When nobody is measuring, the test terminal of a high-voltage plug must be earthed and kept dry. Design the cover that does it and that a worker pulls off with an insulated stick, whose hook needs a 12 mm opening. It fits on a round stub. From the face of the housing, the stub is 29 mm across for 8 mm, of which the first 5 mm are earthed rubber and the rest is insulating; then comes a groove, 26.2 mm across and 2.5 mm wide, and last the terminal's head, 29 mm across and 2 mm thick, with a 1.6 mm chamfer. The cover must stay on under water and at −40 to 65 °C, and come off and go back many times. We need 100,000 a year.

Conductive EPDM lets one moulding earth, seal and latch. The skirt's bore is 27.8 mm, so it is stretched 4% on the stub. It grips the terminal's head at one end and 3.5 mm of the earthed neck at the other, past a short lead-in, and so joins the two electrically.

A rib inside, 26.2 mm across, snaps into the groove. It stands 0.8 mm proud of the bore and, since the stub stretches the skirt by 0.6 mm a side, catches the head by about 0.8 mm a side; its entry side is ramped and its edges are rounded, so that it passes the head and strips off the mould's core. The floor stops on the head.

The skirt's wall is about 4 mm. The crown is hollowed to leave 5 mm below the eye's hole, since a solid lump would cure slowly.

The eye has a 14 mm hole, a rim of 6.8 mm and a thickness of 12 mm, all with rounded edges. It stands in line with the stub, so the stick pulls straight. The mould parts through the eye, away from the seal.

The model, in FreeCAD:

```python
"""Test cap.

z runs from the cap's mouth, which sits 0.5 mm off the housing's face, toward the eye.
Sizes ending in _X are places along the stub from a datum inside the plug, negative outward; the housing's face is at -27.5.
"""

import math

import FreeCAD as App
import Part
from FreeCAD import Vector

TEST_R = 14.5
TEST_NECK_X = -32.5
RING_L = 5.5
GROOVE_R, GROOVE_W, TERMINAL_TOP, TERMINAL_LEAD = 13.1, 2.5, 2, 1.6
PICKUP_R = 10
CAP_X, CAP_R, CAP_L, CROWN_R, CROWN_L = -28, 18, 13.5, 5.5, 20
CAP_EYE_AT, CAP_EYE_R, CAP_EYE_T, CAP_HOLE, CAP_HOLE_EDGE = 28.5, 13.8, 12, 14, 1
CAP_GRIP = 0.6  # the skirt's seal
RING_END_X = TEST_NECK_X - RING_L


def outline(*corners):
    """A face in XZ through the corners (u, v), or (u, v, radius) where they are rounded."""
    points = [Vector(c[0], 0, c[1]) for c in corners]
    arcs, ends = [], []
    for i, (p, corner) in enumerate(zip(points, corners)):
        if len(corner) == 2:
            arcs.append(None)
            ends.append((p, p))
            continue
        radius = corner[2]
        before = (points[i - 1] - p).normalize()
        after = (points[(i + 1) % len(points)] - p).normalize()
        half = before.getAngle(after) / 2
        start = p + before * (radius / math.tan(half))
        end = p + after * (radius / math.tan(half))
        middle = p + (before + after).normalize() * (radius / math.sin(half) - radius)
        arcs.append(Part.Arc(start, middle, end).toShape())
        ends.append((start, end))
    edges = []
    for i, arc in enumerate(arcs):
        if arc:
            edges.append(arc)
        edges.append(Part.LineSegment(ends[i][1], ends[(i + 1) % len(ends)][0]).toShape())
    return Part.Face(Part.Wire(edges))


def turned(face):
    """The solid of a face turned about Z."""
    return face.revolve(Vector(0, 0, 0), Vector(0, 0, 1), 360)


def rims(part):
    """The edges of both sides of a flat lug."""
    return [e for e in part.Edges if abs(abs(e.CenterOfMass.y) - CAP_EYE_T / 2) < 1e-4]


def cap_bore():
    # it grips the housing's earthed neck, and its rib snaps under the terminal's head
    groove, r = CAP_X - RING_END_X - GROOVE_W, TEST_R - CAP_GRIP
    floor = groove + GROOVE_W + TERMINAL_TOP
    return turned(outline((0, 0), (r + 1, 0), (r, 1), (r, groove), (GROOVE_R, groove + 1.2, 0.5),
                          (GROOVE_R, groove + GROOVE_W, 0.5), (r, groove + GROOVE_W), (r, groove + GROOVE_W + 0.2),
                          (r - TERMINAL_LEAD, floor), (PICKUP_R + 1, floor), (PICKUP_R, floor + 2.5, 1),
                          (CROWN_R, floor + 4.5), (0, floor + 4.5)))


# eye
side_y = -CAP_EYE_T / 2
foot_x, foot_z = CAP_R - 1, CAP_L - 3
spread, drop = foot_x - CAP_EYE_R, CAP_EYE_AT - foot_z
flank_r = (spread ** 2 + drop ** 2) / (2 * spread)  # upright where it meets the top arc
half = math.asin(drop / flank_r) / 2
middle_x = CAP_EYE_R + flank_r * (1 - math.cos(half))
middle_z = CAP_EYE_AT - flank_r * math.sin(half)

top = Part.Arc(Vector(CAP_EYE_R, side_y, CAP_EYE_AT),
               Vector(0, side_y, CAP_EYE_AT + CAP_EYE_R),
               Vector(-CAP_EYE_R, side_y, CAP_EYE_AT))
left = Part.Arc(Vector(-CAP_EYE_R, side_y, CAP_EYE_AT),
                Vector(-middle_x, side_y, middle_z),
                Vector(-foot_x, side_y, foot_z))
bottom = Part.LineSegment(Vector(-foot_x, side_y, foot_z), Vector(foot_x, side_y, foot_z))
right = Part.Arc(Vector(foot_x, side_y, foot_z),
                 Vector(middle_x, side_y, middle_z),
                 Vector(CAP_EYE_R, side_y, CAP_EYE_AT))
profile = Part.Wire([c.toShape() for c in (top, left, bottom, right)])
eye = Part.Face(profile).extrude(Vector(0, CAP_EYE_T, 0))
eye = eye.makeFillet(1.8, rims(eye))
eye = eye.cut(Part.makeCylinder(CAP_HOLE / 2, CAP_EYE_T + 2, Vector(0, side_y - 1, CAP_EYE_AT), Vector(0, 1, 0)))
hole_edges = [e for e in eye.Edges
              if isinstance(e.Curve, Part.Circle) and abs(e.Curve.Radius - CAP_HOLE / 2) < 1e-4]
eye = eye.makeFillet(CAP_HOLE_EDGE, hole_edges)

# skirt and crown
skirt = turned(outline((0, 0), (CAP_R, 0, 0.6), (CAP_R, CAP_L, 2), (CROWN_R, CROWN_L), (0, CROWN_L)))
result = eye.fuse(skirt).removeSplitter().cut(cap_bore()).removeSplitter()

Part.show(result)
```
